An attendant should be able to see from a distance whether each leg of a simulator is fully drawn in, so a ring is wanted on every rod, six to a machine and 240 a year. The rod is 45 mm in diameter and hard chromed. Measured from the outer face of the nose that closes the leg's tube, with the leg parked, the ring may sit anywhere from 10 to 80 mm up the rod. On one of the six rods a cable tie sits at 67 to 75 mm, and its two leads run down from it. The leg can overrun by 10 mm on to its own internal buffer, and the ring must not touch the tube then. The lip of the tube's wiper stands 1 mm out of the nose. It carries only its own weight, at up to 15 m/s², and its position is set at assembly.

This is a marker and not an end stop, so it can be light: a ring turned from 6061-T6, about 72 g, and anodised.

The bore is 45.05 mm, which slides along the rod by hand. The outside is 58 mm and the length 26 mm, large enough to see. That leaves a 6.5 mm wall, in which an M6 x 6 set screw reaches the rod and still sits 0.5 mm below the surface.

There are two set screws, a quarter turn apart, and together they press the ring against the far side of the bore. They may mark the chrome, but that part of the rod stays outside the tube and never passes the wiper. The ring's outer edges are chamfered by 1 mm.

The ring is drawn 36 mm above the tube's nose, and must be set there at assembly. At 11 mm, full overrun would leave 1 mm, which the wiper's lip fills, so the two would touch; and a finger on the rod would be crushed, as it needs a gap of 25 mm. At 36 mm, full overrun leaves 26 mm to the nose and 25 mm to the lip. The ring then reaches up to 62 mm, which is 5 mm below the cable tie on the one rod that has it. The tie's leads lie only 1 mm off the rod and would rub on the ring, which stands out by 6.5 mm. The tie's designer is therefore asked for a saddle 8 mm thicker, which holds the leads 9 mm off the rod and so 2.5 mm clear of the ring. That rod's ring needs this saddle.

The model, in build123d:

```python
"""Stop collar: a marker, not an end stop. z runs up the leg from its lower joint; with the leg parked, the outer face of the tube's nose is at z = 601."""

from build123d import *

X = Vector(1, 0, 0)
Y = Vector(0, 1, 0)
UPWARD = (Align.CENTER, Align.CENTER, Align.MIN)


def facing(origin, normal, along=None):
    """The plane through origin with that normal; its x axis lies as near to along as it can."""
    normal = Vector(normal).normalized()
    along = Vector(along) if along is not None else (X if abs(normal.X) < 0.9 else Y)
    return Plane(origin, x_dir=along - normal * along.dot(normal), z_dir=normal)


def toward(normal, *points):
    return [facing(p, normal).location for p in points]


def outline(points, r=0):
    """A polygon with corners of radius r; a third number is that corner's own radius."""
    with BuildSketch() as sketch:
        Polygon(*[p[:2] for p in points], align=None)
        for x, y, *own in points:
            if radius := (own or [r])[0]:
                fillet(sketch.vertices().sort_by_distance((x, y, 0))[0], radius)
    return sketch.sketch


def turned(profile, mode=Mode.ADD):
    """A body of revolution about z from its (diameter, z) corners; a third number is a corner's radius."""
    revolve((Plane.XZ * outline([(d / 2, *rest) for d, *rest in profile])).faces(), Axis.Z, mode=mode)


def sleeve(bore, d, z0, z1, edge=0):
    """The profile of a ring, with its outer edges broken."""
    outside = [(d - 2 * edge, z0), (d, z0 + edge), (d, z1 - edge), (d - 2 * edge, z1)] if edge else [(d, z0), (d, z1)]
    return [(bore, z0), *outside, (bore, z1)]


def bores(places, d, start, end):
    """Holes under each place, from start to end below it."""
    with Locations(*[p * Pos(0, 0, -end) for p in places]):
        Cylinder(d / 2, end - start, align=UPWARD, mode=Mode.SUBTRACT)


ROD_D = 45
COLLAR_D, COLLAR_Z = 58, (637, 663)  # 36 above the nose: an overrun of 10 still leaves a finger 25 to the wiper's lip
COLLAR_SCREWS = [Rot(0, 0, a) * toward(X, (ROD_D / 2 + 6, 0, sum(COLLAR_Z) / 2))[0] for a in (0, 90)]
STOP_COLLAR = sleeve(ROD_D + 0.05, COLLAR_D, *COLLAR_Z, 1)

with BuildPart() as collar:
    turned(STOP_COLLAR)
    bores(COLLAR_SCREWS, 6, -2, 10)

result = collar.part
```
